Coordinates: x from the centre plane, y rearward from midway between the axles, z above the floor.
- Job: closes a pool robot's front behind its carrying bar, and gives a hand room there.
- The shell's front wall has an open notch above z 180.5 and a window from z 114 to 151, both about 160 mm wide. The bar lies between them; its back is at y -184. Fingers need 30 mm behind it.
- The bar's backing piece is screwed to the liner at x ±88, z 166, seat at y -184, with 3.9 mm screws from the front. The lifting force goes into the shell, not the liner.
- Fixing: two upright 3.9 mm screws, driven down through a deck at x ±55, y -138, deck top z 148.5.
- Room: a tray at z 108 below, a wall at y -144 to -146 behind it under the deck, a rim at z 219 above.
- Water must run out to the tray.
- Seen from outside, in sun and chlorine. 30,000 a year.

The piece is visible and sits in the sun, so it is moulded in coloured ASA. One deep recess behind both openings gives the hand its room: its back lies at y -149.5, 34.5 mm behind the bar. Walls are 2.5 mm, and the rear edges are rounded to 11 mm, which is kind to knuckles.

The recess opens to the front, so the mould draws that way and needs no slides. The upright screws would lie across that draw. Their lugs are therefore forks, open to the rear. That is enough, since the lifting force doesn't pass through them.

Two 8 mm bosses with cored holes take the screws of the bar's backing piece. Notches in the side walls give its ears room.

The front edge follows the shell's inner face with 0.3 mm to spare. A slot 128 mm wide through the front of the recess floor lets water down to the tray.

The model, in CadQuery:

```python
"""Liner."""

import math
import cadquery as cq

WALL = 2.5
DRAFT, SHUT_OFF = 0.6, 3.5  # degrees; the second where the halves of a mould close on each other
PILOT, CLEAR, BOSS = 3, 4.4, 8  # for thread-forming screws of 3.9
PILOT_DEPTH = 12.5
TUB_TOP = 146
TRAY_TOP = 108
LINER_SCREWS = [(-55, -138), (55, -138)]
CREASE_Z, SHELL_FRONT, SHELL_REAR, FRONT_LEAN, REAR_LEAN = 152, -207.5, 205, 0.38, 0.23
EAVE = [(152, 169, 62), (156, 164.4, 56), (162, 160.4, 51), (172, 157.2, 48)]  # z, half width, corner radius
SIDE_BOW, END_BOW = 3600, 3000
SEAM_Z, TILT = 229, 2.6
SEAM = (143.7, -181.5, 185.5, 45)  # half width, front, rear, corner radius
FRONT_HEM = 89
SHELL_WALL, LINER_TOP, LINER_SLOT = 3.2, 217.8, 128  # the wall is measured level
GRIP_HALF = 80.5
RECESS_BACK = -149.5
WINDOW_Z = 132.3
WINDOW_HEIGHT = 37
WINDOW_R = 13
GRIP_BACK = -184
GRIP_SCREWS = [(side * 88, 166) for side in (-1, 1)]
TOP = cq.Location((0, 0, SEAM_Z), (1, 0, 0), TILT)
DECK_Z = TUB_TOP + WALL


def lean(length, angle=DRAFT):
    return abs(length) * math.tan(math.radians(angle))


def figure(*points):
    """A polygon; a third number rounds that corner."""
    outline = cq.Wire.makePolygon([cq.Vector(p[0], p[1], 0) for p in points], close=True)
    face = cq.Face.makeFromWires(outline)
    for x, y, radius in (p for p in points if len(p) == 3):
        corner = min(face.Vertices(), key=lambda v: (v.Center() - cq.Vector(x, y, 0)).Length)
        face = face.fillet2D(radius, [corner])
    return face.outerWire()


def plan(half, front, rear, radius, inset=0):
    """The body's outline from above: four slightly bowed sides and round corners."""
    half, front, rear, radius = half - inset, front + inset, rear - inset, radius - inset
    x, sag = half - ((rear - front) / 2) ** 2 / (2 * SIDE_BOW), half ** 2 / (2 * END_BOW)
    middle = (front + rear) / 2
    outline = (
        cq.Workplane("XY")
        .moveTo(x, front + sag)
        .threePointArc((half, middle), (x, rear - sag))
        .threePointArc((0, rear), (-x, rear - sag))
        .threePointArc((-half, middle), (-x, front + sag))
        .threePointArc((0, front), (x, front + sag))
        .close()
        .val()
    )
    face = cq.Face.makeFromWires(outline)
    return face.fillet2D(radius, face.Vertices()).outerWire()


def pad(width, length, start, end, x, z, draft=DRAFT):
    """A block along Y that has its size at start and narrows by its draft toward end; a negative draft widens it."""
    d = lean(end - start, draft)
    return (
        cq.Workplane("XZ", origin=(x, start, z))
        .rect(width, length)
        .workplane(offset=start - end)
        .rect(width - 2 * d, length - 2 * d)
        .loft(ruled=True)
    )


def spun(points, x, z):
    """A section (radius, y) turned about an axis along Y."""
    return cq.Workplane("XY", origin=(x, 0, z)).polyline(points).close().revolve(360, (0, 0, 0), (0, 1, 0))


def peg(diameter, start, end, x, z):
    r = diameter / 2
    return spun([(0, start), (r, start), (r - lean(end - start), end), (0, end)], x, z)


def pilot(mouth, x, z, depth=PILOT_DEPTH, diameter=PILOT):
    """A cored hole with a lead-in, for a thread-forming screw."""
    r, slope = diameter / 2, lean(depth / 2)
    section = [(0, -1), (r + 0.45, -1), (r + 0.45, 0), (r + slope, 0.5), (r - slope, depth), (0, depth)]
    return spun([(radius, mouth + y) for radius, y in section], x, z)


def eave_outline(z, half, radius, inset):
    rise = z - CREASE_Z
    return plan(half, SHELL_FRONT + rise * FRONT_LEAN, SHELL_REAR - rise * REAR_LEAN, radius, inset)


def shell_body(inset, top):
    """Apron, flared eave and leaning walls; with an inset, the room inside."""
    foot = FRONT_HEM - 4 - inset
    slope = -lean(CREASE_Z - foot)
    eaves = [eave_outline(*row, inset).moved(cq.Location((0, 0, row[0]))) for row in EAVE]
    hem = eave_outline(*EAVE[0], inset + slope).moved(cq.Location((0, 0, foot)))
    seam = plan(*SEAM, inset + top * 0.25).moved(TOP * cq.Location((0, 0, top)))
    return (
        cq.Workplane(obj=cq.Solid.makeLoft([hem, eaves[0]], True))
        .union(cq.Workplane(obj=cq.Solid.makeLoft(eaves, False)))
        .union(cq.Workplane(obj=cq.Solid.makeLoft([eaves[-1], seam], True)))
    )


def liner_pocket(grow):
    """One recess behind both openings and the bar between them, drafted toward the front, with a rounded back."""
    def outline(more, y):
        half, z = GRIP_HALF + more, WINDOW_Z - WINDOW_HEIGHT / 2 - more
        wire = figure((-half, z, WINDOW_R + more), (half, z, WINDOW_R + more), (half, 260), (-half, 260))
        return wire.moved(cq.Location(cq.Plane(origin=(0, y, 0), xDir=(1, 0, 0), normal=(0, -1, 0))))

    block = cq.Solid.makeLoft([outline(grow - 0.3, RECESS_BACK + grow), outline(grow + 0.5, -215)], True)
    return cq.Workplane(obj=block).faces(">Y").edges("not >Z").fillet(11 + grow)


def ear_room(x, z):
    """In front of a boss for the grip; it notches the liner's side wall."""
    return pad(18, 13, GRIP_BACK, -215, x - math.copysign(3, x), z, -SHUT_OFF)


def liner_drain(foot=TRAY_TOP):
    return (
        cq.Workplane("XY", origin=(0, SHELL_FRONT - 1.5, foot))
        .rect(LINER_SLOT, 20)
        .extrude(WINDOW_Z - foot)
        .edges("|Z")
        .fillet(3)
    )


liner = liner_pocket(WALL)

for x, y in LINER_SCREWS:  # forked lugs under the deck's front screws
    fork = [(8.2, RECESS_BACK + 1 - y), (7.9, 5, 1), (CLEAR / 2 + 0.2, 5), (CLEAR / 2, -2.2, 2)]
    outline = figure(*fork, *((-p[0], *p[1:]) for p in reversed(fork)))
    lug = cq.Solid.extrudeLinear(outline.moved(cq.Location((x, y, DECK_Z - 1))), [], cq.Vector(0, 0, 5))
    wedge = (
        cq.Workplane("YZ")
        .polyline([
            (y - 25, DECK_Z),
            (y + 6, DECK_Z),
            (y + 6, DECK_Z + WALL - lean(6)),
            (y - 25, DECK_Z + WALL + lean(25)),
        ])
        .close()
        .extrude(90, both=True)
    )
    liner = liner.union(cq.Workplane(obj=lug).intersect(wedge))

for x, z in GRIP_SCREWS:
    liner = (
        liner.union(peg(BOSS, GRIP_BACK, GRIP_BACK + 14, x, z))
        .union(pad(5, 2.4, GRIP_BACK, GRIP_BACK + 14, x - math.copysign(4, x), z))
        .cut(ear_room(x, z))
        .cut(pilot(GRIP_BACK, x, z))
    )

above = (
    cq.Workplane("YZ")
    .polyline([(-220, LINER_TOP + 0.7), (-140, LINER_TOP - 0.1), (-140, 270), (-220, 270)])
    .close()
    .extrude(100, both=True)
)

liner = (
    liner.cut(liner_pocket(0))
    .intersect(shell_body(SHELL_WALL + 0.3, -WALL - 0.3))
    .cut(above)
    .cut(liner_drain())
)

result = liner
```
